Ninety-six pipette tips hang by their collars in this piece, which drops into an open tub and comes out by hand for washing.

Requirements, in mm from the centre of its top face (x short way, y long way, z up):
- Tips at most 5.0 thick under the collar, 8 x 12 at pitch 9 ± 0.2.
- Mounting takes 7 N a tip, on a whole row of 8 or 12; sag 0.5 at most.
- Tub inside: 83.0 x 119.8 at z = 0, narrowing downward 3° a side; rim at z = 8.
- Shoulders at z = -14, 13 wide, reaching 3.5 in from the long walls at y = ±13.5 and ±40.5, and 3.2 in from the end walls at x = ±22.5; 0.6 fillets at the wall.
- One catch in the middle of each end: pad 14.5 wide, its face at y = ±59.0, window 11 x 2.5, upper edge at z = -1.15.
- Lid's underside at z = 16.
- Steam at 121 °C must get past it to the tips' points.
- Yearly need: 500,000.

Sag decides the depth. A 1.5 mm plate stands on 1 mm ribs between all rows and columns, down to the shoulders. If two ribs alone carry a middle row of eight, 28 N each over 76 mm, they sag 0.4 mm.

Injection moulded PP gives the grid, the 5.2 mm holes with 6.2 mm mouths and the springs in one shot. Two point gates in the top face, at y = ±27, leave their pips in dishes 0.3 mm deep. The long sides stand back to leave 0.65 mm at the top; the skirt's foot centres the deck with 0.25 mm.

Each end has a tab rooted at z = -14, 2.6 mm thick there. Its barb catches by 0.8 mm at about 2.4% strain, and its top stands 3 mm above the rim, with a lip to lift by. The pocket's edge, 1.5 mm behind, stops a hard pinch. Corners cut by 7 mm let steam down.

The model, in build123d:

```python
"""Deck. Its top face is z = 0."""

from math import radians, tan
from build123d import *

DRAFT = 3
LID_DRAFT = 2
POST_DRAFT = 1
RIB_DRAFT = 0.5
SLOPE, LID_SLOPE, POST_SLOPE, RIB_SLOPE = (tan(radians(angle)) for angle in (DRAFT, LID_DRAFT, POST_DRAFT, RIB_DRAFT))
PIP_D = 1.6
TIP_BODY_D = 5
RIM_W = 86.6
RIM_L = 124
WALL, END_WALL = 1.4, 1.7  # the ends bear the latches' push
DECK_DROP = 8  # from the rim to the deck's top
CATCH_IN = 0.8
PITCH, COLUMNS, ROWS = 9, 8, 12  # pitch 9 of multichannel pipettes (ANSI/SLAS 4)
HOLE_D, LEAD_IN = TIP_BODY_D + 0.2, 0.5
DECK_PLAY, CORNER_CUT = 0.25, 7  # the cut corners pass steam to the tips' points
DECK_H, PLATE, SKIRT, SKIRT_CHAMFER, RIB = 14, 1.5, 1.7, 0.4, 1
GATE_ROOM = 0.4  # the long sides stand back at the top, so that only the skirt's foot comes near the tub and centres the deck
DECK_GATE_PITCH, DECK_DIMPLE_D, DECK_DIMPLE_H = 6 * PITCH, 3.2, 0.3
POCKET_W, POCKET_IN, POCKET_R = 16.4, 5.3, 3
TAB_W, TAB_UP, TAB_GAP = 11, 11, 1.5  # the tab stands above the rim; the pocket's edge, TAB_GAP behind it, stops a hard pinch
TAB_TOP_T, LIP_OUT, LIP_H = 1.4, 0.8, 1.2  # an outward lip on each tab, by which the fingers lift the deck
TAB_H, TAB_ROOT_W, TAB_ROOT_T, TAB_NECK_T, TAB_ROOT_R = 14, 13.4, 2.6, 2.4, 0.5  # under the deck's top
CHEEK_T, CHEEK_L, BAR_H = 1.6, 10, 8  # two cheeks and a bar between them carry the tab's root
BARB_W, BARB_GRIP, BARB_DROP, BARB_LAND, BARB_RAMP = 10, 0.8, 1.5, 0.5, 2  # flat on top, a ramp below
DECK_W, DECK_L = (size - 2 * (wall + DECK_DROP * SLOPE + DECK_PLAY) for size, wall in ((RIM_W, WALL), (RIM_L, END_WALL)))
TAB_Y = DECK_L / 2 - POCKET_IN + TAB_GAP
TAB_BACK = [(TAB_Y + (TAB_H + BAR_H) * RIB_SLOPE, -TAB_H - BAR_H), (TAB_Y, 0), (TAB_Y + TAB_UP * SLOPE, TAB_UP)]
TAB_ROOT_Y = TAB_Y + TAB_H * RIB_SLOPE + TAB_ROOT_T / 2
LIP_Y = TAB_Y + TAB_UP * SLOPE + TAB_TOP_T + LIP_OUT
CATCH_Y = DECK_L / 2 + DECK_PLAY - BARB_DROP * SLOPE - CATCH_IN
BARB_Y = CATCH_Y + BARB_GRIP


def frustum(width, length, z0, z1, slope=SLOPE):
    """A box that is width x length at z = 0 and widens upward by the draft, taken from z0 to z1."""
    with BuildPart() as box:
        for z in (z0, z1):
            with BuildSketch(Plane.XY.offset(z)):
                Rectangle(width + 2 * z * slope, length + 2 * z * slope)
        loft(ruled=True)
    return box.part


def dimple(diameter, depth):
    """The dish round a gate's pip, rising from z = 0."""
    with BuildPart() as dish:
        Cone(diameter / 2, diameter / 2 - 1.5 * depth, depth, align=(Align.CENTER, Align.CENTER, Align.MIN))
        Cylinder(PIP_D / 2, 2 * depth, mode=Mode.SUBTRACT)
    return dish.part


def deck_outline(inset, z, depth, draft):
    """The deck's eight-cornered outline, drawn down from z."""
    with BuildPart() as prism:
        with BuildSketch(Plane.XY.offset(z)) as outline:
            Rectangle(DECK_W, DECK_L)
            chamfer(outline.vertices(), CORNER_CUT)
            offset(amount=-inset, kind=Kind.INTERSECTION)
        extrude(amount=-depth, taper=draft)
    return prism.part


def pocket(reach, rise):
    """The room round the +y tab, from its root to rise above the deck's top; it flares outward, to reach past the deck's end."""
    with BuildPart() as room:
        for z in (-TAB_H, rise):
            with BuildSketch(Plane.XY.offset(z)) as outline:
                with Locations((0, DECK_L / 2 + reach)):
                    Trapezoid(POCKET_W + 2 * (reach * SLOPE - z * RIB_SLOPE), POCKET_IN + reach - z * RIB_SLOPE, 90 - DRAFT,
                              rotation=180, align=(Align.CENTER, Align.MIN))
                fillet(outline.vertices().group_by(Axis.Y)[0], POCKET_R)
        loft(ruled=True)
    return room.part


def latch():
    """The spring tab of the +y end: it rises from a bar, and carries the barb and the lip outside."""
    root, neck, top = TAB_ROOT_Y + TAB_ROOT_T / 2, TAB_Y + TAB_NECK_T, LIP_Y - LIP_OUT
    with BuildPart() as tab:
        with BuildSketch(Plane.YZ):
            Polygon(*TAB_BACK[::-1], (root - BAR_H * SLOPE, -TAB_H - BAR_H), (root, -TAB_H), (neck, -BARB_DROP),
                    (top, TAB_UP - LIP_H), (LIP_Y, TAB_UP - LIP_H), (LIP_Y, TAB_UP - LIP_H / 2), (LIP_Y - LIP_H / 2, TAB_UP), align=None)
        extrude(amount=PITCH, both=True)
        with BuildSketch(Plane.XZ) as front:
            Polygon((-TAB_ROOT_W / 2, -TAB_H), (TAB_ROOT_W / 2, -TAB_H), (TAB_W / 2, TAB_UP), (-TAB_W / 2, TAB_UP), align=None)
            with Locations((0, -TAB_H - BAR_H / 2)):
                Rectangle(2 * PITCH, BAR_H)
            fillet([*front.vertices().group_by(Axis.Y)[1].sort_by(Axis.X)[1:3], *front.vertices().group_by(Axis.Y)[-1]], TAB_ROOT_R)
        extrude(amount=-RIM_L / 2, mode=Mode.INTERSECT)
        with BuildSketch(Plane.YZ):
            with Locations((0, -BARB_DROP)):
                Polygon((neck, 0), (neck, -BARB_LAND - BARB_RAMP), (BARB_Y, -BARB_LAND), (BARB_Y, 0), align=None)
        extrude(amount=BARB_W / 2, both=True)
    return tab.part


with BuildPart() as deck:
    add(deck_outline(0, 0, DECK_H, DRAFT))
    chamfer(deck.edges().group_by(Axis.Z)[0], SKIRT_CHAMFER)  # leads it in and clears the shoulders' fillets
    add(frustum(DECK_W - 2 * GATE_ROOM, RIM_L, -DECK_H, 0, RIB_SLOPE), mode=Mode.INTERSECT)
    add(deck_outline(SKIRT, -PLATE, DECK_H, -RIB_DRAFT), mode=Mode.SUBTRACT)
    # A rib between all rows and all columns
    for count, turn, length in ((COLUMNS - 1, 0, DECK_L), (ROWS - 1, 90, DECK_W)):
        with BuildSketch(Plane.XY.offset(-PLATE).reverse().rotated((0, 0, turn))):
            with GridLocations(PITCH, 0, count, 1):
                Rectangle(RIB, length - 2 * (SKIRT - SKIRT_CHAMFER))
        extrude(amount=DECK_H - PLATE, taper=RIB_DRAFT)
    # Latches: the ribs beside each pocket are deepened to cheeks
    with BuildSketch(Plane.XY.offset(-PLATE).reverse()):
        with GridLocations(2 * PITCH + RIB - CHEEK_T, DECK_L - CHEEK_L, 2, 2):
            Rectangle(CHEEK_T, CHEEK_L)
    extrude(amount=TAB_H + BAR_H - PLATE, taper=RIB_DRAFT)
    add(deck_outline(0, 0, TAB_H + BAR_H, DRAFT), mode=Mode.INTERSECT)
    with PolarLocations(0, 2):
        add(pocket(WALL, 0), mode=Mode.SUBTRACT)
        add(latch())
    # Tip holes and gate marks
    with GridLocations(PITCH, PITCH, COLUMNS, ROWS):
        CounterSinkHole(HOLE_D / 2, HOLE_D / 2 + LEAD_IN, DECK_H, 90)
    with GridLocations(0, DECK_GATE_PITCH, 1, 2):
        add(dimple(DECK_DIMPLE_D, DECK_DIMPLE_H), rotation=(180, 0, 0), mode=Mode.SUBTRACT)

result = deck.part
```
